Moving half of a locking prosthetic wrist, screwed under the hand's platform, which spans x −22.5 to 26 and y ±17. Datum: top face, on the wrist's centre line, X along the flexion axis, Z up, in mm.
- Platform screws M2.5 at (0, −12.4), (−15, −5), (±12.5, 12.6), heads below. A driver needs Ø4.8 holes at (−15, 5) and (7, −13.8).
- Turns ±40° at z −10 on Ø5 pins in Ø7 × 4 bushes with 0.8 flanges.
- Fixed parts: a tower within |x| 5.9, cheeks from |x| 11.1, a floor at z −23.7. The cheeks' sloping tops stop the flange's underside, at z −2, at ±40°.
- A soft sleeve ends at z −2.1. A notch in its rim, 1 deep, at x 10.7 to 15.3 on the −y side, takes a tab of the flange.
- A bolt along X, 1.8 thick, top edge at z −21.2, locks it every 20°.
- It presses down two spring buckets at y ±10.5, tops at z −5.5, by about 6.5 at full tilt, against 74 N.
- Four wires pass the centre in a Ø4.5 grommet.
- Hanging load 883 N; the lock is worked daily. 120 a year.

The bolt enters and leaves the same few edges every day, so I choose 42CrMo4 and harden it, with the notches induction-hardened. Nickel plating keeps sweat off. It is milled in one piece, a 2 mm flange with two lugs.

Each lug has to live between tower and cheek, a gap of 5.2 mm. I make it 4 mm thick: 0.3 mm clears the tower, and 0.9 mm takes the bush's flange. Half the hanging load in a bush's Ø5 bore is 441 / (5 × 4) = 22 MPa.

The lug ends in a 13.4 mm radius about the axis, 0.3 mm above the floor. Five notches, 1.9 mm wide, start at 10.5 mm radius, so the bolt's edge at 11.2 mm never bottoms. About 2.8 mm of steel stands between neighbours at the rim.

Holes for two Ø3 cross pins lie at y ±8, z −4. Tilting by 40° lowers a pin there by 6.55 mm, which gives the buckets their stroke.

CAD program (build123d, mm):

```python
"""Wrist support. The flange under the platform, with screw holes, two holes for a driver, and two lugs with five lock notches each. Two pins across the lugs press the spring buckets down."""

from build123d import *

WRIST_FLEX = 40
WRIST_STEP = 20
PRESS = 0.02
SLIP = 0.1
CLEAR = {2: 2.4, 2.5: 2.9, 3: 3.4, 4: 4.5}
T10_HEAD = 5.5
SUNK = 0.1
SWING_Y = -6
MODULE = 0.6
WHEEL_TEETH = 25
WORM_D = 7
WHEEL_R = MODULE * WHEEL_TEETH / 2
CENTRES = WHEEL_R + WORM_D / 2
PLATFORM_X = (-22.5, 26)
PLATFORM_Y = 17
PLATFORM_R = 11
FOOT_SCREWS = [(0, -12.4), (-15, -5), (-12.5, 12.6), (12.5, 12.6)]
SWING_FACE_X = 0.6
PLANETARY_LENGTH = 13.6
TRANSFER_THICK = 4
PIVOT_BUSH_D = 7
SHROUD_SCREW = (7, -13.8)
FLANGE_H, FLANGE_LIP, WRIST_Z = 2, 0.4, -10
WRIST_LUG_X, WRIST_LUG_Y, WRIST_LUG_R, WRIST_LUG_ROUND, NOTCH_R = (6.2, 10.2), 10.6, 13.4, 1.9, 10.5
GROMMET_D = 4.5
GROMMET_LIP = (5.2, 0.5)
DRIVER_HOLE = 4.8
BOLT_THICK = 1.8
CAM_PIN_D = 3
CAM_PIN_AT = (8, -4)
FLANGE_TAB = ((11, 15), 1.4, 1)


def side(x=0):
    """Sketches in (y, z), extruded toward +X."""
    return Plane.YZ.offset(x)


def level(z=0):
    return Plane.XY.offset(z)


def outline(*corners):
    """A polygon of (u, v), or (u, v, radius) for a rounded corner."""
    with BuildSketch(mode=Mode.PRIVATE) as sketch:
        points = [c[:2] for c in corners]
        turn = sum(a[0] * b[1] - a[1] * b[0] for a, b in zip(points, points[1:] + points[:1]))
        Polygon(*(points if turn > 0 else points[::-1]), align=None)
        for corner in corners:
            if len(corner) > 2:
                fillet(sketch.vertices().sort_by_distance((*corner[:2], 0))[0], corner[2])
    return sketch.sketch


def span(u0, u1, v0, v1, radius=0):
    return outline(*[(u, v, radius) if radius else (u, v) for u, v in ((u0, v0), (u1, v0), (u1, v1), (u0, v1))])


def brick(x, y, z):
    return Solid.make_box(x[1] - x[0], y[1] - y[0], z[1] - z[0], Plane((x[0], y[0], z[0])))


def both(half):
    return -half, half


def rod(at, way, d, length):
    return Solid.make_cylinder(d / 2, length, Plane(at, z_dir=way))


def turned(*profile, at=Plane.XY):
    """A body of revolution from its (radius, height) profile."""
    face = Face(Wire.make_polygon([(r, 0, z) for r, z in profile]))
    return Solid.revolve(face, 360, Axis.Z).moved(at.location)


def sunk_head(size):
    return T10_HEAD if size == 3 else 2.24 * size


def countersunk(at, way, size, depth, sunk=SUNK, well=0):
    """A clearance hole with a 90 degree seat. The screw's head ends sunk below at; or at it, on the floor of a well."""
    head, shank = sunk_head(size) / 2, CLEAR[size] / 2
    mouth = [(0, -well), (head + SUNK, -well), (head + SUNK, -SUNK), (shank, head - shank)] if well else [(0, 0), (head + sunk, 0), (shank, sunk + head - shank)]
    return turned(*mouth, (shank, depth), (0, depth), at=Plane(at, z_dir=way))


def cut(*shapes):
    add(list(shapes), mode=Mode.SUBTRACT)


SWING_WORM_Y = SWING_Y + CENTRES
TRANSFER_X = SWING_FACE_X - PLANETARY_LENGTH - TRANSFER_THICK / 2
PLATFORM_SCREWS = [(TRANSFER_X, SWING_WORM_Y), SHROUD_SCREW]


def platform_outline(grow=0):
    return span(PLATFORM_X[0] - grow, PLATFORM_X[1] + grow, *both(PLATFORM_Y + grow), PLATFORM_R + grow)


tab_x, tab_thick, tab_drop = FLANGE_TAB
with BuildPart() as part:
    for x in (-WRIST_LUG_X[1], WRIST_LUG_X[0]):
        with BuildSketch(level(-FLANGE_H)):
            add(span(x, x + WRIST_LUG_X[1] - WRIST_LUG_X[0], *both(WRIST_LUG_Y), WRIST_LUG_ROUND))
        extrude(amount=WRIST_Z - WRIST_LUG_R)
    with BuildSketch(side()):
        add(span(*both(WRIST_LUG_R), WRIST_Z, 0))
        with Locations((0, WRIST_Z)):
            Circle(WRIST_LUG_R)
            Circle(PIVOT_BUSH_D / 2, mode=Mode.SUBTRACT)
            with PolarLocations(NOTCH_R + 3, 2 * WRIST_FLEX // WRIST_STEP + 1, -90 - WRIST_FLEX, 2 * WRIST_FLEX, endpoint=True):
                RectangleRounded(6, BOLT_THICK + SLIP, 0.8, mode=Mode.SUBTRACT)
        with Locations([(y, CAM_PIN_AT[1]) for y in both(CAM_PIN_AT[0])]):
            Circle((CAM_PIN_D - PRESS) / 2, mode=Mode.SUBTRACT)
    extrude(amount=WRIST_LUG_X[1], both=True, mode=Mode.INTERSECT)
    with BuildSketch():
        add(platform_outline(FLANGE_LIP))
    extrude(amount=-FLANGE_H)
    add(brick(tab_x, (-PLATFORM_Y - FLANGE_LIP, tab_thick - PLATFORM_Y - FLANGE_LIP), (-FLANGE_H - tab_drop, -FLANGE_H)))
    cut(rod((0, 0, 0), (0, 0, -1), GROMMET_D, FLANGE_H), rod((0, 0, 0), (0, 0, -1), GROMMET_LIP[0] + SLIP, GROMMET_LIP[1]))
    cut(*[countersunk((x, y, -FLANGE_H), (0, 0, 1), 2.5, FLANGE_H) for x, y in FOOT_SCREWS], *[rod((x, y, 0), (0, 0, -1), DRIVER_HOLE, FLANGE_H) for x, y in PLATFORM_SCREWS])

result = part.part
```
